Five identical cross members tie the base frame of a kitchen machine and carry its floor and mechanisms. Datum: middle of the length, front face, top.

Each fits between two steel side angles whose upright legs are 490 mm apart inside. The angles' level legs lie 25 below the top and have a root radius of 3.5.

From above come M6 bolts at x = −192, −125, 7 and 216, and M4 screws at −225 and 190, all 15 behind the front face; their undersides can't be reached later. Cables run front to back through two snap-in grommets for 16 mm holes, at x = −98 and −68, 14 below the top.

Worst load is 200 N downward. Damp kitchen air. Yearly need: 1,500.

A level face for bolts and a depth of 25 mm again suggest stock angle: 25 × 25 × 3 in mild steel, sawn to 490, with one leg on top and the other hanging at the front. The hanging leg stands on the side angles, so its lower corners are coped 5 × 4 to clear the 3.5 root.

The top leg has 8.7 mm holes for self-clinching M6 nuts and 5.4 mm ones for M4. All five members get every hole, so there is one drilling set-up and no wrong one to pick.

The 16 mm cable holes leave 3 mm of leg beneath them. With all 200 N in the middle, the inner hole sees 100 × 177 = 17,700 N·mm, about 95 MPa on what is left. That is acceptable in S235. The frame is welded, then painted.

The part in CadQuery (millimetres):

```python
"""Cross angle. The leg along z lies on top, the leg along y hangs in front."""

import cadquery as cq

BASE_W = 500
FOOT_H = 12
SKIN = 1.2
CLINCH = {4: (5.4, 7.9, 2), 6: (8.7, 11, 4)}  # self-clinching nuts, in mild steel only: hole, body, height
ANGLE = 25
ANGLE_T = 3
FRAME_PLAY = 0.8
COPE = (5, 4)  # clears the R3.5 root of an EN 10056 angle
INNER_X, FRAME_Z = BASE_W / 2 - SKIN, FOOT_H + ANGLE_T + ANGLE
FRAME_X = INNER_X - FRAME_PLAY
CROSS_L = 2 * (FRAME_X - ANGLE_T)
GAUGE = 15
BRACKET_BOLT_X, PEDESTAL_BOLT_X, FLOOR_SCREW_X = (-125, 216), (-192, 7), (-225, 190)
CABLE_X = (-98, -68)
CABLE_Z = 26
CABLE_HOLE = 16

angle = (
    cq.Workplane("YZ")
    .polyline([(0, 0), (ANGLE, 0), (ANGLE, ANGLE_T), (ANGLE_T, ANGLE_T), (ANGLE_T, ANGLE), (0, ANGLE)])
    .close()
    .extrude(CROSS_L / 2, both=True)
    .copyWorkplane(cq.Workplane("XZ"))
    .pushPoints([(x, GAUGE) for x in BRACKET_BOLT_X + PEDESTAL_BOLT_X])
    .hole(CLINCH[6][0], ANGLE_T)
    .copyWorkplane(cq.Workplane("XZ"))
    .pushPoints([(x, GAUGE) for x in FLOOR_SCREW_X])
    .hole(CLINCH[4][0], ANGLE_T)
    .copyWorkplane(cq.Workplane("XY"))
    .pushPoints([(-CROSS_L / 2, ANGLE), (CROSS_L / 2, ANGLE)])
    .rect(2 * COPE[0], 2 * COPE[1])
    .cutBlind(ANGLE_T)
    .copyWorkplane(cq.Workplane("XY", origin=(0, 0, ANGLE_T)))
    .pushPoints([(x, FRAME_Z - CABLE_Z) for x in CABLE_X])
    .hole(CABLE_HOLE, ANGLE_T)
)

result = angle
```
